Dusty air in a vacuum robot's bin must go through the filter and not round it. This part closes the gap between the filter's frame and the bin.

- The frame's upright wall has a stepped outline. Measured from its front edge, it is 90.2 mm wide for the first 29 mm, then 106.2 mm wide up to 62.7 mm. The outer corners are nearly sharp, and the two inner ones have a radius of 7.3 mm.
- The bin's wall runs round it at a distance of 2.1 mm.
- The seal rests on a flange at the foot of the frame's wall, which stands 3.1 mm above it. The flange reaches out 1.9 mm from the wall.
- The pressure across it is below 600 Pa.
- It stays on the frame when the owner lifts this out by hand, often, with dust about.
- 60,000 a year.

The gap is 2.1 mm wide, and two moulded walls never keep it exactly. A soft foam ring takes up the difference. I make its web 3 mm wide, so the bin's wall squeezes it by about a third all the way round.

Soft foam presses with about 4 kPa at that squeeze, seven times the pressure it has to hold back. Over roughly 340 mm of length and 3 mm of height this adds up to 4 N, so the frame still slides out easily.

The inside follows the frame's wall exactly, and the outside is the same line moved out by 3 mm, which rounds the outer corners to suit the bin. The ring is 3 mm thick and so ends just below the top of the frame's wall.

It is die-cut in one piece from plain foam, as a strip would leave a joint to leak. Self-adhesive foam would stand 1.1 mm over the flange's edge with its sticky face bare, to gather dust and cling to the bin. So a thin line of glue goes on the flange instead, and the ring leaves with the frame.

The model, in CadQuery:

```python
"""Filter seal. z is up from the flange; the front edge of the frame's wall lies at y = -20.1."""

from math import radians, tan
import cadquery as cq

THIN = 1.6
SKIN_DRAFT = 1
RECESS_Z = 63
BIN_X = 57
BIN_FRONT_X = 49
BIN_Y0 = -24
BIN_Y1 = 5
BIN_Y2 = 46.5
FILTER_Z = 49
FILTER_FOAM = 3


def lean(height, draft):
    return height * tan(radians(draft))


def mirrored(*corners, height):
    """A prism that is symmetric about the y axis, from its +x half; a third number at a corner is its radius."""
    points = [(x, y) for x, y, _ in corners]
    points += [(-x, y) for x, y in reversed(points)]
    body = cq.Workplane("XY").polyline(points).close().extrude(height)
    for x, y, radius in corners:
        for side in (x, -x):
            corner = cq.selectors.NearestToPointSelector((side, y, height / 2))
            body = body.edges("|Z").edges(corner).fillet(radius)
    return body


def frame_outline(outward=0):
    """The filter frame's wall, which leaves the seal 70% of its width inside the tub."""
    d = THIN + lean(RECESS_Z - FILTER_Z, SKIN_DRAFT) + 0.68 * FILTER_FOAM - outward
    return mirrored(
        (BIN_FRONT_X - d, BIN_Y0 + d, 1 + outward),
        (BIN_FRONT_X - d, BIN_Y1 + d, 7.3 - outward),  # the inside corner
        (BIN_X - d, BIN_Y1 + d, 0.5 + outward),
        (BIN_X - d, BIN_Y2 - d, 1 + outward),
        height=FILTER_FOAM,
    )


def make_filter_seal():
    return frame_outline(FILTER_FOAM).cut(frame_outline())


result = make_filter_seal()
```
